The top of a cleaning robot opens for filling, several times a day, with one hand. We need that lid. x is across from the centre, y rearward, z up from the floor, in mm.
- Side covers end at x = ±182. There the surface passes (y, z) = (−140, 1149), (−10, 1197), (171, 1204), (330, 1182), (389, 1150).
- On the centre line it passes (−162, 1171), (−17, 1223), (174, 1231), (341, 1206), (406, 1172), and the lid must continue it.
- The seams in front and behind lie at y = −136 and 386.
- Under them run fixed panels, 3.15 below the surface. The front one reaches back to y = −116, the rear one begins at y = 368.
- It must lift straight off without tools and leave nothing loose.
- Indoor use, wet hands, 300 a year.

The surface is given, so what remains is how the lid is made, held and gripped. It is a single 3 mm ABS shell, thermoformed. The sheet is black right through, so scratches from daily handling show little and it needs no paint.

A 3 mm wall leaves 0.15 mm over the fixed panels. The lid therefore rests on them, 20 mm in front and 18 mm behind, and lies level with the side covers. At the sides it stops 1.2 mm short of the covers, which locate it sideways while leaving room for warmth. It has no screws, hinge or catch, so nothing can be lost. Fore and aft, however, only friction would hold a bare shell: if it slipped 20 mm to the rear, its front edge would drop off the panel. Four ABS blocks, 20 mm wide, 10 mm long and 8 mm deep, are therefore bonded under it at x = ±120, their tops cut to its slope, two 1 mm behind the front panel's edge and two 1 mm ahead of the rear panel's. They leave the lid 1 mm of play each way, and it still lifts straight off. Its double curve, about 26 mm of rise across the width, makes the thin shell stiff.

For the hand there is a slot of 112 × 16 mm, wide enough for four fingers. It is centred 24 mm ahead of the rear seam, almost wholly clear of the panel below, so the fingers can hook under the lid.

The part in CadQuery (millimetres):

```python
"""Roof."""

import math
import cadquery as cq

WALL = 3  # formed covers
SEAM = 1.2
RIM_X = 182  # edge of the black band
ARCH = [
    (-245, 200, -112, 200, 265, 37, 13), (-240, 330, -109, 330, 264, 38, 13), (-232, 490, -105, 490, 261, 37, 12),
    (-225, 650, -100, 650, 255, 36, 11), (-219, 800, -96, 800, 248, 35, 10), (-210, 957, -92, 957, 238, 34, 9),
    (-200, 1030, -87, 1003, 235, 33, 9), (-180, 1094, -75, 1037, 232, 33, 10), (-140, 1149, -54, 1061, 231, 31, 12),
    (-85, 1180, -22, 1076, 232, 28, 14), (-10, 1197, 22, 1083, 235, 27, 15), (75, 1203, 80, 1087, 237, 27, 15),
    (171, 1204, 160, 1088, 238, 27, 15), (257, 1199, 230, 1085, 236, 26, 15), (330, 1182, 283, 1076, 232, 26, 15),
    (389, 1150, 318, 1057, 229, 28, 14), (433, 1104, 340, 1029, 228, 33, 13), (457, 1037, 351, 996, 229, 35, 12),
    (467, 957, 356, 957, 231, 37, 11), (478, 800, 362, 800, 241, 39, 11), (488, 650, 368, 650, 250, 39, 11),
    (498, 490, 374, 490, 257, 42, 11), (505, 330, 380, 330, 261, 44, 11), (510, 200, 385, 200, 262, 45, 11),
]
FULLNESS = 0.66  # of the corners
ROOF_FRONT, ROOF_REAR = 1172, 1742  # near the roof's ends, measured along the rim; ROOF_Y sets the seams
Z = cq.Vector(0, 0, 1)


def running_totals(lengths):
    return [sum(lengths[:k + 1]) for k in range(len(lengths))]


ALONG = running_totals([ARCH[0][1], *(math.dist(a[:2], b[:2]) for a, b in zip(ARCH, ARCH[1:]))])


def row_at(keys, rows, key):
    """The row of a table at a key between its inner rows, on a smooth curve through its rows."""
    i = max(k for k in range(len(keys)) if keys[k] <= key)

    def slope(k):
        g, h = keys[k] - keys[k - 1], keys[k + 1] - keys[k]
        return [((m - p) * h / g + (q - m) * g / h) / (g + h) for p, m, q in zip(rows[k - 1], rows[k], rows[k + 1])]

    h = keys[i + 1] - keys[i]
    t = (key - keys[i]) / h
    return [(1 + 2 * t) * (1 - t) ** 2 * a + t * (1 - t) ** 2 * h * p + t * t * (3 - 2 * t) * b + t * t * (t - 1) * h * q
            for a, b, p, q in zip(rows[i], rows[i + 1], slope(i), slope(i + 1))]


def bezier(a, b, c, d, t):
    return [(1 - t) ** 3 * p + 3 * t * (1 - t) ** 2 * q + 3 * t * t * (1 - t) * r + t**3 * s for p, q, r, s in zip(a, b, c, d)]


def steps(a, b, n):
    return [a + (b - a) * k / n for k in range(n + 1)]


def arch(u, v):
    """The skin at u along the rim; v is 0 on the centre line, 1 at the rim, 2 at the door gap."""
    ry, rz, dy, dz, dx, crown, lean = row_at(ALONG, ARCH, u)
    deep, w = math.hypot(dy - ry, dz - rz), abs(v)
    rise, fall = 2 * crown / RIM_X, math.tan(math.radians(lean))
    knee = (dx - RIM_X - deep * fall) / (1 - rise * fall)
    if w <= 1:
        x, d = RIM_X * w, crown * (w * w - 1)
    else:
        kx, kd = RIM_X + knee, knee * rise
        x, d = bezier((RIM_X, 0), (RIM_X + FULLNESS * knee, FULLNESS * kd), (dx + FULLNESS * (kx - dx), deep + FULLNESS * (kd - deep)), (dx, deep), w - 1)
    return cq.Vector(math.copysign(x, v), ry + (dy - ry) * d / deep, rz + (dz - rz) * d / deep)


def offset_point(u, v, depth):
    """The point at depth under the skin, and the outward normal there."""
    p = arch(u, v)
    normal = (arch(u, v + 1e-4) - p).cross(arch(u + 1e-3, v) - p).normalized()
    return p - normal * depth, normal


def sections(us, vs, depth):
    """One spline for each u, at depth under the skin."""
    grid = [[offset_point(u, v, depth)[0] for v in vs] for u in us]
    for k in (0, -1):  # the ends stay in their planes
        a, b, c = (arch(us[k], v) for v in (vs[0], vs[len(vs) // 2], vs[-1]))
        normal = (b - a).cross(c - a)
        ways = [arch(us[k] + 0.01, v) - arch(us[k], v) for v in vs]
        grid[k] = [p - way * ((p - a).dot(normal) / way.dot(normal)) for p, way in zip(grid[k], ways)]
    marks = running_totals([0, *(sum((arch(u, a) - arch(u, b)).Length for u in us[::4]) for a, b in zip(vs, vs[1:]))])
    return [cq.Edge.makeSpline(row, parameters=[m / marks[-1] for m in marks]) for row in grid]


def wall_of(us, vs, depth=0.0, thick=WALL):
    """A wall whose outside lies at depth under the skin."""
    wires = []
    for a, b in zip(sections(us, vs, depth), sections(us, vs, depth + thick)):
        wires.append(cq.Wire.assembleEdges([
            a,
            cq.Edge.makeLine(a.endPoint(), b.endPoint()),
            b,
            cq.Edge.makeLine(b.startPoint(), a.startPoint()),
        ]))
    return cq.Workplane(obj=cq.Solid.makeLoft(wires))


def both_sides(half):
    return [-v for v in half[:0:-1]] + half


BAND = [0, 0.2, 0.4, 0.57, 0.7, 0.8, 0.88, 0.95, 1]
CORNER = [1.05, 1.1, 1.16, 1.24, 1.34, 1.46, 1.6, 1.74]
ROOF_ROWS = steps(ROOF_FRONT - 60, ROOF_REAR + 60, 23)
BLACK_ACROSS = both_sides(BAND + CORNER)
ROOF_Y = (-136, 386)
STOP_X, STOP_Y, STOP = 120, (-115, 357), (20, 10, 8)  # blocks that stop the lid 1 from the fixed panels' edges: middle in x, front ends in y; width, length, depth


def spot(near):
    """A plane on the skin's centre line at the nearest point, z outward and x level."""
    near, u = cq.Vector(near), ROOF_REAR
    for _ in range(20):
        p = arch(u, 0)
        way = (arch(u + 1e-3, 0) - p) * 1e3
        u += (near - p).dot(way) / way.dot(way)
    p, normal = offset_point(u, 0, 0)
    return cq.Plane(origin=p, xDir=Z.cross(normal), normal=normal)


FINGER_AT, FINGER = spot((0, 362, 1195)), (112, 16)

finger_slot = cq.Sketch().rect(*FINGER).vertices().fillet(FINGER[1] / 2 - 0.01)

outline = (
    cq.Workplane("XY", origin=(0, ROOF_Y[0], 1000))
    .box(2 * (RIM_X - SEAM), ROOF_Y[1] - ROOF_Y[0], 300, centered=(True, False, False))
)
part = wall_of(ROOF_ROWS, BLACK_ACROSS).intersect(outline)
part = part.cut(cq.Workplane(FINGER_AT).placeSketch(finger_slot).extrude(20, both=True))

below = wall_of(ROOF_ROWS, both_sides(BAND), WALL - 1, STOP[2] + 1)  # the bonded blocks are drawn 1 into the shell, as one solid with it
for x in (-STOP_X, STOP_X):
    for y in STOP_Y:
        block = cq.Workplane("XY", origin=(x, y, 1000)).box(STOP[0], STOP[1], 300, centered=(True, False, False))
        part = part.union(below.intersect(block))

result = part
```
